This is the turning column of a small robot arm, 300 a year, indoors; it carries the shoulder drive. Measure from the turning axis at the column's lower face, x forward, z up. Below, a flange centres it on a 74 mm pilot, 4 high, with six M5 screws on radius 65 at −40° and every 52° on. An 8 mm stop pin stands 7.5 above the flange at x −65 and enters the column. The shoulder axis lies at x 20, z 166. Its reducer, body 78 mm, bolts from inside against a face at y 52 with twelve M4 on an 87 circle; peak torque is 127 N m. The arm's barrel, 102 wide and 53 in radius, swings between y ±51. A motor 60 square and 110 long lies across at x −10.3, z 60.3; its plate sits at y 62 on four M4 at (−33.4, 96), (−7.7, 116.7), (12.4, 114.1) and (10.6, 96.9). A separate cheek closes the side at y −52, with four M5 on radius 30 round the motor, at −2°, 60°, 135° and 200° from x toward z, and two 5 mm dowels at 29° and 168° on the same radius. The belt's cover sits at y 97, screwed to an M3 standoff that stands on y 62 at (−16, 128). Gauge pins of 4 mm set the two axes, one from above into the base at x −89 and one through the cast cheek at (−9.9, 215.7). A plug shuts a 32 mm hole in the top at x −11. Leads rise through the middle and leave through the side at y −52.

The column must be hollow for motor and leads, yet stiff round the reducer. I sand cast it in A356: 300 a year doesn't repay a die, and two cores form the room in the dome and under the cheek. The dome's wall is about 6 mm near the foot.

Only one cheek is cast on. The other side ends in a flat face at y −52, so the arm's barrel can slide in sideways before the second cheek is bolted on. The cast cheek is faced at y 52, which leaves the barrel 1 mm.

Behind that face the metal is 8 mm thick, two diameters of thread for the reducer's M4 screws. At peak each carries 127 / (12 × 0.0435) = 243 N across. A clamp force of 5 kN at friction 0.15 holds 750 N, so the screws aren't sheared. The motor's plate sits on bosses milled at y 62, outside the reducer's web, where the belt has its own room.

The model, in build123d:

```python
"""Column. z counts from the robot's foot, 179 below the column's lower face. A1 is the turning axis, A2 the shoulder's; the right cheek is the one at +y."""

import functools
import math
from bisect import bisect
from collections import namedtuple
from itertools import accumulate
from build123d import *

Cut = namedtuple("Cut", "kind d up top depth at", defaults=([(0, 0)],))
Gear = namedtuple("Gear", "flange pcd screws m body seat thick length out out_screws out_m pin_at pin bore hub cup spigot", defaults=(0,))
Motor = namedtuple("Motor", "flats corners stator brake resolver resolver_d pilot pcd m shaft reach")
Stop = namedtuple("Stop", "pin radius bearing proud width")
ORIGIN = [(0, 0)]
PITCH = {1.4: 0.3, 2: 0.4, 2.5: 0.45, 3: 0.5, 4: 0.7, 5: 0.8, 6: 1, 8: 1.25, 10: 1.5, 12: 1, 18: 1, 40: 1.5}  # fine from M12 on
LEAD_IN, COUNTERSINK = 0.5, 1.15  # the countersink takes ISO 10642 M2
GATE, GATE_RELIEF = (3, 1.5), (12, 0.7, 0.8)  # a cover's gate: width, and lap under the rim; the relief in its seat: diameter, margin and depth
RAW = 8  # the dome is drawn this far below its machined foot, and the cores this far past their openings


def polar(radius, angle, centre=(0, 0)):
    return (centre[0] + radius * math.cos(math.radians(angle)), centre[1] + radius * math.sin(math.radians(angle)))


def bolt_circle(pcd, count, centre=(0, 0), start=0):
    return [polar(pcd / 2, start + 360 * k / count, centre) for k in range(count)]


def swung(points, angle, centre):
    """The (x, z) of points on a plate that faces +y."""
    return [polar(math.hypot(*p), angle - math.degrees(math.atan2(p[1], p[0])), centre) for p in points]


def rounded(u0, u1, v0, v1, r):
    """The corner circles of a rounded rectangle."""
    return [(u0 + r, v0 + r, r), (u1 - r, v0 + r, r), (u1 - r, v1 - r, r), (u0 + r, v1 - r, r)]


def gate_relief(up, seat, gate, rebate=0):
    """Sunk in a cover's seat, so that the gate's vestige doesn't bear. It opens to the outside or, in a rebate, to the inside"""
    (x, z), (d, margin, depth), side = gate, GATE_RELIEF, 1 if up[0] == "+" else -1
    return Cut("sink", d, up, side * (seat + rebate), rebate + depth, [(x - margin + d / 2 if rebate else x + GATE[1] + margin - d / 2, z)])


SHOULDER = (20, 345)  # A2, forward of A1 and above the foot
MASTERING, GAUGE_PIN = (25, -90, 60), 4
GEAR_2 = Gear(96, 87, 12, 4, 78, 16, 8, 50, 62, bolt_circle(38, 8, start=22.5), 5, [(26, 0)], (6, 16), 0, 16, 63.5, 24)
MOTOR_400 = Motor(60, 70, 62, 30, 18, 42, 40, 52, 4, 10, 34)
BELT_2 = (110, 74)
MOTOR_2_AT = polar(-BELT_2[0], BELT_2[1], SHOULDER)
DRIVE_SEAT = 62
CAST_FLOOR = 60
LARGE_PLATE_SLOTS = [(28, -32), (55, -13), (58, 7), (41, 10)]
TIGHT = -0.02
STOP_1 = Stop((8, 20), 65, 180, 4.5, 8.2)
STOP_1_AT = polar(STOP_1.radius, STOP_1.bearing)
GAUGE_1 = 89  # radius of the A1 gauge holes
COLUMN_FOOT, COLUMN_TOP, CHEEK_FACE = 179, 282, 52
COLUMN_ROWS = [(COLUMN_FOOT - RAW, -82, 82, 82, 2), (194, -82, 82, 82, 2), (214, -77, 72, 81, 2.1), (240, -67, 52, 77, 2.5), (262, -58, 35, 70, 3), (277, -47, 24, 60, 3.5), (COLUMN_TOP, -33, 11, 34, 3)]
CHEEK_OUTLINE = [(*MOTOR_2_AT, 52), (96, 266, -55), (*SHOULDER, 53), (58, 270, 122)]  # circles that the outline wraps; negative is hollow
CHEEK_LEVELS = [(CHEEK_FACE, 0), (79, 0.9), (85, 2), (90, 4.5), (99, 11)]  # level, inset
CHEEK_OPENING, CHEEK_REBATE, CHEEK_COVER_SEAT = 16, 13, 97
CHEEK_COVER_LEVELS = [(CHEEK_COVER_SEAT, 13.5), (100, 13.7), (102, 17), (103.5, 27)]
CHEEK_COVER_SCREW = [(-16, 307)]
CHEEK_COVER_GATE, REBATE_DEPTH = polar(CHEEK_OUTLINE[-1][2] - CHEEK_COVER_LEVELS[0][1], 180, CHEEK_OUTLINE[-1]), CHEEK_LEVELS[-1][0] - CHEEK_COVER_SEAT  # at the rear of the rim
CHEEK_SCREWS = [polar(30, a, MOTOR_2_AT) for a in (-2, 60, 135, 200)]
CHEEK_DOWELS = [polar(30, a, MOTOR_2_AT) for a in (29, 168)]
CHEEK_WAY = [(0, 202, 17), (*MOTOR_2_AT, 23)]  # for the harness and the motor's tail
COLUMN_PLUG_AT, COLUMN_PLUG = (-11, 0), (32, 37)
CHEEK_PLUG_AT, CHEEK_PLUG_SEAT = polar(44.5, -35, MOTOR_2_AT), 88  # a screw low on the right cheek
GAUGE_2_ON_ARM = (58, 31)
GAUGE_2, GAUGE_2_FACE = polar(GAUGE_2_ON_ARM[0], GAUGE_2_ON_ARM[1] - MASTERING[1], SHOULDER), 76
LUG = (96, 6, 191)  # reach, half width and top of the A1 gauge lug
WAIST_RADIUS = 65
WAIST_BEARINGS = [-40 + 52 * k for k in range(6)]
WAIST_SCREWS = [polar(WAIST_RADIUS, a) for a in WAIST_BEARINGS]
PLATE_2_SCREWS = swung(LARGE_PLATE_SLOTS, BELT_2[1], MOTOR_2_AT)
COLUMN_FACES = ((-120, -CHEEK_FACE, COLUMN_FOOT), (120, 120, 420))
COLUMN_CUTS = [Cut("seat", 74, "-Z", COLUMN_FOOT, 7), Cut("tap", 5, "-Z", COLUMN_FOOT, 14, WAIST_SCREWS),
               Cut("ream", STOP_1.pin[0], "-Z", COLUMN_FOOT, 8, [STOP_1_AT]), Cut("ream", GAUGE_PIN, "-Z", COLUMN_FOOT, LUG[2] - COLUMN_FOOT, [(-GAUGE_1, 0)]),
               Cut("seat", GEAR_2.body, "-Y", CHEEK_FACE, 9, [SHOULDER]), Cut("tap through", 4, "-Y", CHEEK_FACE, 8, bolt_circle(GEAR_2.pcd, GEAR_2.screws, SHOULDER)),
               Cut("tap through", 5, "-Y", -CHEEK_FACE, 10, CHEEK_SCREWS), Cut("ream", 5 + TIGHT, "-Y", -CHEEK_FACE, 10, CHEEK_DOWELS),
               Cut("sink", 14, "+Y", DRIVE_SEAT + 2, 2, PLATE_2_SCREWS + CHEEK_COVER_SCREW), Cut("tap through", 4, "+Y", DRIVE_SEAT, 10, PLATE_2_SCREWS[1:3]), Cut("tap", 4, "+Y", DRIVE_SEAT, 8.5, PLATE_2_SCREWS[::3]),
               Cut("tap through", 3, "+Y", DRIVE_SEAT, 10, CHEEK_COVER_SCREW), Cut("tap", 5, "+Y", GAUGE_2_FACE, 8, [GAUGE_2]), Cut("ream", GAUGE_PIN, "-Y", CHEEK_FACE, GAUGE_2_FACE - CHEEK_FACE, [GAUGE_2]),
               Cut("sink", 10, "+Y", CHEEK_LEVELS[-1][0], CHEEK_LEVELS[-1][0] - CHEEK_PLUG_SEAT, [CHEEK_PLUG_AT]), Cut("tap", 5, "+Y", CHEEK_PLUG_SEAT, 7.5, [CHEEK_PLUG_AT]),
               Cut("sink", COLUMN_PLUG[1] + 1, "+Z", COLUMN_TOP, 1.5, [COLUMN_PLUG_AT]), Cut("seat", COLUMN_PLUG[0], "+Z", COLUMN_TOP - 1.5, 5, [COLUMN_PLUG_AT]),
               gate_relief("+Y", CHEEK_COVER_SEAT, CHEEK_COVER_GATE, REBATE_DEPTH)]
WAYS = {"+X": (1, 0, 0), "-X": (-1, 0, 0), "+Y": (0, 1, 0), "-Y": (0, -1, 0), "+Z": (0, 0, 1), "-Z": (0, 0, -1)}
LESS = Mode.SUBTRACT


def spot(axis, level, at=(0, 0)):
    return {"X": (level, *at), "Y": (at[0], level, at[1]), "Z": (*at, level)}[axis[-1]]


def across(axis, level):
    return {"X": Plane.YZ.offset(level), "Y": Plane.XZ.offset(-level), "Z": Plane.XY.offset(level)}[axis[-1]]


def facing(up, level, at=(0, 0), turn=0):
    """A place whose z points toward `up`, and whose x lies `turn` degrees round from the first axis across."""
    return Plane(spot(up, level, at), spot(up, 0, polar(1, turn)), WAYS[up]).location


def cylinder(axis, d, start, end, at=(0, 0), end_d=None):
    plane = Plane(facing(("+" if end > start else "-") + axis[-1], start, at, 17))
    return Solid.make_cone(d / 2, end_d / 2, abs(end - start), plane) if end_d else Solid.make_cylinder(d / 2, abs(end - start), plane)


def boss(axis, d, start, end, at=ORIGIN, end_d=None, mode=Mode.ADD):
    add([cylinder(axis, d, start, end, p, end_d) for p in at], mode=mode)


def bore(axis, d, start, end, at=ORIGIN, end_d=None):
    boss(axis, d, start, end, at, end_d, LESS)


def block(low, high):
    return Solid.make_box(*(b - a for a, b in zip(low, high)), Plane(low))


def tap_drill(d):
    return round(d - PITCH[d] + 0.001, 2 if d < 3 else 1)


def machine(cuts):
    for cut in cuts:
        down = -1 if cut.up[0] == "+" else 1
        bore(cut.up, cut.d, cut.top, cut.top + down * cut.depth, cut.at)
        if cut.kind == "tap":
            bore(cut.up, tap_drill(cut.d), cut.top, cut.top + down * (cut.depth + 3 * PITCH[cut.d]), cut.at)
        if cone := {"seat": LEAD_IN, "countersink": COUNTERSINK}.get(cut.kind):
            bore(cut.up, cut.d + 2 * cone, cut.top, cut.top + down * cone, cut.at, cut.d)


def wrap(circles, inset=0):
    """The arcs (start, middle, end, centre, radius) of an outline that runs anticlockwise round circles, joined by their tangents."""
    ways = [math.atan2(b[1] - a[1], b[0] - a[0]) + math.asin((a[2] - b[2]) / math.dist(a[:2], b[:2])) for a, b in zip(circles, circles[1:] + circles[:1])]
    arcs = []
    for k, (u, v, r) in enumerate(circles):
        sweep = (ways[k] - ways[k - 1]) % math.tau - math.tau * (r < 0)
        turns = [ways[k - 1] + sweep * share for share in (0, 0.5, 1)]
        radius = max(r - inset, min(r, 1)) if r > 0 else r - inset
        back = (radius - r + inset) / math.cos(sweep / 2) if radius != r - inset else 0
        centre = (u - back * math.sin(turns[1]), v + back * math.cos(turns[1]))
        arcs.append((*((centre[0] + radius * math.sin(t), centre[1] - radius * math.cos(t)) for t in turns), centre, radius))
    return arcs


def contour(circles, inset=0):
    arcs, edges = wrap(circles, inset), []
    for arc, following in zip(arcs, arcs[1:] + arcs[:1]):
        edges += [Edge.make_three_point_arc(*arc[:3]), Edge.make_line(arc[2], following[0])]
    return Wire(edges)


def prism(axis, circles, start, end, inset=0):
    return Solid.extrude(across(axis, start) * Face(contour(circles, inset)), spot(axis, end - start))


def mound(axis, circles, levels, side=1):
    """The outline lofted through (level, inset) pairs."""
    return Solid.make_loft([across(axis, side * level) * contour(circles, inset) for level, inset in levels], ruled=True)


def section(x, y0, y1, half, n, draft=1.5):
    """A superellipse across x, with draft on both sides of the parting plane z = 0."""
    y, wide, lean, edges = (y0 + y1) / 2, (y1 - y0) / 2, math.tan(math.radians(draft)) * half, []
    turns = [k * math.pi / 400 for k in range(401)]
    rise = [math.sin(t) ** (2 / n) if 0 < k < 400 else 0 for k, t in enumerate(turns)]
    for high in (half, -half):
        fine = [Vector(x, y + (wide - lean * r * (1 - r)) * math.copysign(abs(math.cos(t)) ** (2 / n), math.cos(t)), high * r) for t, r in zip(turns, rise)]
        run = [0, *accumulate((b - a).length for a, b in zip(fine, fine[1:]))]
        spots = [(bisect(run, s := run[-1] * k / 12) - 1, s) for k in range(1, 12)]
        points = [fine[0], *(fine[i] + (fine[i + 1] - fine[i]) * ((s - run[i]) / (run[i + 1] - run[i])) for i, s in spots), fine[-1]]
        ways = [Vector(0, -lean, way * high).normalized() * (run[-1] / 12) for way in (1, -1)]
        edges.append(Edge.make_spline(points, ways, parameters=list(range(13)), scale=False))
    return Wire(edges)


def even(rows, count=14):
    """Rows at even steps, on curves that pass through the given ones and never overshoot them."""
    steps = [math.hypot(b[0] - a[0], max(abs(v - u) for u, v in zip(a[1:4], b[1:4]))) for a, b in zip(rows, rows[1:])]
    rates = [[(v - u) / h for u, v in zip(a, b)] for a, b, h in zip(rows, rows[1:], steps)]
    slopes = [rates[0], *([2 * p * q / (p + q) if p * q > 0 else 0 for p, q in zip(a, b)] for a, b in zip(rates, rates[1:])), rates[-1]]
    out = []
    for i in range(count):
        s, k = i * sum(steps) / (count - 1), 0
        while k < len(steps) - 1 and s > steps[k]:
            s, k = s - steps[k], k + 1
        t, h = s / steps[k], steps[k]
        out.append([(1 + 2 * t) * (1 - t) ** 2 * a + t * (1 - t) ** 2 * h * p + t * t * (3 - 2 * t) * b + t * t * (t - 1) * h * q for a, b, p, q in zip(rows[k], rows[k + 1], slopes[k], slopes[k + 1])])
    return out


def body(rows, at=Plane.XY):
    """A smooth solid through rows, along the x of `at`, parted square to its z."""
    return Solid.make_loft([at * section(*row) for row in even(rows)])


UPRIGHT = Plane((0, 0, 0), (0, 0, 1), (0, 1, 0))  # rows along z, parted at y = 0


@functools.cache
def column_body(side=1):
    """The dome with its right cheek, or with its left."""
    with BuildPart() as column:
        add(body(COLUMN_ROWS, UPRIGHT))
        add(mound("Y", CHEEK_OUTLINE, CHEEK_LEVELS if side > 0 else [(CHEEK_FACE - RAW, -0.25), *CHEEK_LEVELS[1:]], side))
        if side > 0:
            add(mound("Y", rounded(-LUG[0], -70, COLUMN_FOOT - RAW + 1, LUG[2], 3), [(-LUG[1], 0.2), (0, 0), (LUG[1], 0.2)]))
            add(mound("Y", [(*GAUGE_2, 6.5), (*polar(8, -60, GAUGE_2), 8)], [(CHEEK_FACE, 0), (GAUGE_2_FACE, 0.7)]))
    return column.part


def dome_room():
    rows = [(COLUMN_FOOT + 7, -76, 76, 76, 2), (196, -76, 75, 76, 2), (213, -71, 65, 75, 2.1), (238, -62, 46, 72, 2.5), (259, -53, 31, 66, 3.2), (271, -44, 21, 57, 3.8), (COLUMN_TOP - 6, -34, 12, 40, 3.2)]
    return body(rows, UPRIGHT)


def cheek_room(floor, side):
    return mound("Y", CHEEK_OUTLINE, [(floor, 8), (floor + 3, 5.5), (82, 6.5), (87, 9), (93, CHEEK_OPENING), (CHEEK_LEVELS[-1][0] + RAW, CHEEK_OPENING)], side)


@functools.cache
def column_room():
    with BuildPart() as room:
        add(dome_room())
        add(block((-100, 10 - CHEEK_FACE, 0), (100, CHEEK_FACE - 1, 400)), mode=Mode.INTERSECT)
        bore("Z", 13, COLUMN_FOOT, COLUMN_FOOT + 12, WAIST_SCREWS)
        add(cheek_room(CAST_FLOOR, 1))
        boss("Y", MOTOR_400.corners + 4, 40, CAST_FLOOR + 5, [MOTOR_2_AT])
        bore("Y", 12, CAST_FLOOR - 1, DRIVE_SEAT + 2, PLATE_2_SCREWS)
        bore("Y", 9, CAST_FLOOR - 1, DRIVE_SEAT + 2, CHEEK_COVER_SCREW)
        bore("Y", 10, CHEEK_PLUG_SEAT - 13, CHEEK_COVER_SEAT, [CHEEK_PLUG_AT])
        add(prism("Y", CHEEK_WAY, -CHEEK_FACE - RAW, -39))
        boss("Z", 68, COLUMN_FOOT - RAW, COLUMN_FOOT + 9)
        boss("Y", GEAR_2.body - 5, CHEEK_FACE - 4, CAST_FLOOR + 1, [SHOULDER])
    return room.part


with BuildPart() as column:
    add(column_body())
    add(column_room(), mode=LESS)
    add(block(*COLUMN_FACES), mode=Mode.INTERSECT)
    add(prism("Y", CHEEK_OUTLINE, CHEEK_COVER_SEAT, CHEEK_COVER_SEAT + RAW, CHEEK_REBATE), mode=LESS)
    machine(COLUMN_CUTS)

result = column.part
```
